- Carries one long edge of a 10 mm steel table top, and ties two corner posts together.
- Datum: mid-length, at the corner between the top's underside and the posts' inner faces.
- Posts: M8 screws at ±522 mm, 23 mm below the top's underside. Their end faces are 1,090 mm apart, with a 7 mm root radius in each corner.
- Table top: M8 screws at ±160 and ±480 mm, 22 mm in from the posts' inner faces.
- Two cross ribs, 8 mm thick and 40 mm deep, are welded to it at −100 and 330 mm.
- At each corner a similar rail arrives at right angles, at the same height.
- Worst load: 1,500 N on the top at mid-length; the bolted top shares it.
- Indoors, near welding. 400 a year.

One face must lie under the table and another against the posts, so I use S235 angle, 40 × 40 × 5 mm. It is sawn and drilled, and it welds readily to the ribs.

The rail is 1,076 mm long. That leaves 7 mm at each end, clear of the posts' root radii. The horizontal leg is mitred at 45°, because the neighbouring rail needs the same corner.

If the angle took 1,500 N alone over the 1,044 mm between its end screws, the moment would be 392 N m and the stress about 200 MPa. That is close to S235's yield of 235 MPa, so the rail depends on the table top. Four M8 screws along its length tie the two together. A load test at the table's edge should confirm the margin.

All holes are 9 mm, which gives the bolted frame room to be squared up.

The model, in CadQuery:

```python
"""Long rail, drawn upside down: z runs down from the table top's underside."""

import cadquery as cq

CART_L = 1100
TABLE_Z = 1000
TABLE_T = 10
POST_T = 5
POST_SCREW_IN, POST_SCREW_Z = 28, (115, 967)
INNER_L = CART_L - 2 * POST_T
RAIL, RAIL_T, RAIL_Z = 40, 5, TABLE_Z - TABLE_T
POST_ROOT = 7
TABLE_SCREW_IN, TABLE_SCREW_X = 22, (-480, -160, 160, 480)
CLEARANCE = {2.5: 2.9, 3: 3.4, 4: 4.5, 5: 5.5, 6: 6.6, 8: 9, 12: 13}


def angle_section(plane, leg, t):
    return cq.Workplane(plane).polyline([(0, 0), (leg, 0), (leg, t), (t, t), (t, leg), (0, leg)]).close()


length = INNER_L

tip = length / 2 - POST_ROOT
mitred = (
    cq.Workplane("XY")
    .polyline([(-tip, 0), (tip, 0), (tip - RAIL, RAIL), (RAIL - tip, RAIL)])
    .close()
    .extrude(RAIL)
)

# The rail's top flange lies along +y, its web along +z.
web = (
    cq.Workplane("XZ")
    .pushPoints([(s * (length / 2 + POST_T - POST_SCREW_IN), RAIL_Z - POST_SCREW_Z[1]) for s in (-1, 1)])
    .circle(CLEARANCE[8] / 2)
    .extrude(-RAIL_T)
)
top = (
    cq.Workplane("XY")
    .pushPoints([(x, TABLE_SCREW_IN) for x in TABLE_SCREW_X])
    .circle(CLEARANCE[8] / 2)
    .extrude(RAIL_T)
)

result = angle_section("YZ", RAIL, RAIL_T).extrude(tip, both=True).intersect(mitred).cut(web).cut(top)
```
